A 4 kg control transformer hangs from a vertical mounting plate by this part alone, either way round. Four M5 holes are already drilled in the plate on 90 x 73 mm centres. Take the middle of that pattern, on the plate's surface, as datum.

The laminated steel core lies above it, centred: 120 mm long, parallel to the 90 mm spacing, and 41 mm deep. Its underside is 6 mm from the plate and its middle 56 mm. Core and foot are joined for good, and the joint must be made from the core's two ends. It also carries the earth connection: from earth terminal to fixing points we may have 0.1 ohm at most.

The unit may cover 135 x 100 mm on the plate. It works in a dry cabinet at 40 °C and is varnished and baked after joining. We need 10,000 a year.

The foot has to reach four given screws, carry the core 6 mm up and conduct to earth. At this volume a press tool pays, so it is blanked from 1.5 mm galvanised DX51D, formed in one stroke, then pierced.

Hanging across the 73 mm spacing, the unit pulls on one pair of screws with 40 x 56 / 73 = 31 N. The pull reaches the core's ends through the 45.5 mm of plate outside the openings, which bends at 31 x 16 / (45.5 x 1.5² / 6) = 29 MPa. That is low for steel.

The raised middle is flat over 41.6 mm, so the whole 41 mm stack bears on it. It is 110 mm long; the core overhangs 5 mm at each end, which gives room for welds underneath.

The slots are 5.8 x 12 mm and take up error across the 73 mm spacing. They start 3.5 mm from the bends, on flat metal. Four 12.5 x 9.5 mm openings interrupt the steps.

The earth path needs bare metal. Varnish insulates, and on an unmasked foot it also coats the places where screw heads and plate touch, so 0.1 ohm to the fixing points couldn't be counted on. Before varnishing, both faces are therefore masked round each slot, over 12 x 17 mm. A 10 mm M5 washer then lands on bare zinc anywhere along the slot, for which it needs 12 - 5 + 10 = 17 mm. From the core's end to a slot, some 30 mm of steel adds only 0.00015 x 30 / (22.75 x 1.5) = 0.0001 ohm, and a tight screw on clean zinc a few thousandths.

CAD program (CadQuery, mm):

```python
"""Foot plate."""

from math import radians, tan
import cadquery as cq

FOOT_L, FOOT_W, FOOT_T, FOOT_R, FOOT_CORNER = 120, 90, 1.5, 1.8, 1.5
DECK_L, DECK_Y, DECK_Z, STEP_ANGLE, EAR_Y = 110, 22, 6, 50, 28  # the raised middle
FIX_X, FIX_Y, FIX_W, FIX_L = 90, 73, 5.8, 12
CUTOUT_X, CUTOUT_W, CUTOUT_OUT = 26, 12.5, 27.5
CUTOUT_IN = 18


def both_sides(half):
    """An outline that is symmetric about its upright axis."""
    return [*half, *[(-u, v) for u, v in reversed(half) if u]]


STEP_Y = DECK_Y + (DECK_Z - FOOT_T) / tan(radians(STEP_ANGLE))
MITRE = FOOT_T / 2 * tan(radians(STEP_ANGLE / 2))  # sideways shift of the corners on either face of the strip
TOP_LINE = both_sides([(FOOT_W / 2, FOOT_T), (STEP_Y + MITRE, FOOT_T), (DECK_Y + MITRE, DECK_Z)])
BOTTOM_LINE = both_sides([(FOOT_W / 2, 0), (STEP_Y - MITRE, 0), (DECK_Y - MITRE, DECK_Z - FOOT_T)])

# the bent strip, with the inside of each bend rounded first, then the outside
foot = (
    cq.Workplane("YZ")
    .polyline(TOP_LINE + BOTTOM_LINE[::-1])
    .close()
    .extrude(FOOT_L / 2, both=True)
    .edges("|X")
    .filter(lambda e: abs(e.Center().y) < EAR_Y and 0.1 < e.Center().z < DECK_Z - 0.1)
    .fillet(FOOT_R)
    .edges("|X")
    .filter(lambda e: abs(e.Center().y) < EAR_Y and not 0.1 < e.Center().z < DECK_Z - 0.1)
    .fillet(FOOT_R + FOOT_T)
)

# room for the welds under the core
ears = (
    cq.Workplane("XY")
    .rarray(FOOT_L, 1, 2, 1)
    .rect(FOOT_L - DECK_L, 2 * EAR_Y)
    .extrude(DECK_Z)
)

plan = (
    cq.Workplane("XY")
    .rect(FOOT_L, FOOT_W)
    .extrude(DECK_Z)
    .cut(ears)
    .edges("|Z")
    .fillet(FOOT_CORNER)
)
# both faces are masked round each slot, 12 x 17, before varnishing: the earth path needs bare zinc
slots = (
    cq.Workplane("XY")
    .rarray(FIX_X, FIX_Y, 2, 2)
    .slot2D(FIX_L, FIX_W, 90)
    .extrude(DECK_Z)
)
cutouts = (
    cq.Workplane("XY")
    .rarray(2 * CUTOUT_X, CUTOUT_IN + CUTOUT_OUT, 2, 2)
    .rect(CUTOUT_W, CUTOUT_OUT - CUTOUT_IN)
    .extrude(DECK_Z)
)

result = foot.intersect(plan.cut(slots).cut(cutouts))
```
